- Carries the motor that turns a robot's base axis, and lets its belt be tensioned.
- Datum: the motor's axis, nominally 46 mm from the gear's axis; y points to the gear.
- Motor: 60 mm square flange, 6 mm thick, with a 50 mm pilot and four 4.5 mm holes on a 70 mm circle. It hangs below, shaft up.
- Four cast lugs face down, tapped M4: x ±42 mm, at y 0 and y 22 mm.
- The motor must shift at least 1 mm either way along y.
- The casting's wall curves round the gear's axis at 81 mm radius.
- Load: 1.6 kg of motor, 2.1 N m of torque, about 110 N of belt pull.
- 1,500 a year, dry, inside the closed base.

Everything here lies in one plane, so a flat plate does it: 4 mm S235, laser cut, tapped and zinc plated. The 4 mm give an M4 thread one diameter of engagement, and the motor's 10 mm screws end flush after its 6 mm flange. No nuts are needed on the belt side.

A 50.3 mm hole centres the pilot. Four ears reach the lugs. Their slots, 4.5 mm wide, let the plate slide 1.5 mm either way toward the gear. Washers 9 mm across bridge the slots, and the ears are 11.5 mm wide to carry them.

The body follows the motor's 60 mm square. Sharp corners would lie √(30² + 76²) = 81.7 mm from the gear's axis and foul the wall at 81. Rounded to 7.5 mm they reach 79.6 mm with the plate in mid-slot, and 80.6 mm with it 1 mm farther out. At the slots' outer end, 1.5 mm out, they would reach 81.03 mm and touch the wall, so only the 1 mm that the brief asks for can be counted on that way.

The part in CadQuery (millimetres):

```python
"""A1 motor plate."""

import math
import cadquery as cq

SQUARE, PILOT = 60, 50
BOLT_CIRCLE, BOLT_COUNT, BOLT_M = 70, 4, 4
CLEAR = 4.5
SLOT_TRAVEL = 3

thick = 4
ears = [(-42, 0), (-42, 22), (42, 0), (42, 22)]
slide = 90
ear = CLEAR + 2 * thick - 1

blank = cq.Workplane("XY").rect(SQUARE, SQUARE).extrude(thick).edges("|Z").fillet(SQUARE / 8)
for x, y in ears:
    arm = (
        cq.Workplane("XY")
        .transformed(offset=(0.75 * x, 0.75 * y, 0), rotate=(0, 0, math.degrees(math.atan2(y, x))))
        .rect(math.hypot(x, y) / 2, ear - 0.5)
        .extrude(thick)
    )
    blank = blank.union(arm)
blank = blank.union(
    cq.Workplane("XY").pushPoints(ears).slot2D(SLOT_TRAVEL + ear, ear, slide).extrude(thick)
)

result = (
    blank.faces(">Z")
    .workplane(origin=(0, 0, 0))
    .pushPoints(ears)
    .slot2D(SLOT_TRAVEL + CLEAR, CLEAR, slide)
    .cutThruAll()
    .pushPoints([(0, 0)])
    .circle(PILOT / 2 + 0.15)
    .cutThruAll()
    .polarArray(BOLT_CIRCLE / 2, 180 / BOLT_COUNT, 360, BOLT_COUNT)
    .circle(BOLT_M / 2)
    .cutThruAll()
)
```
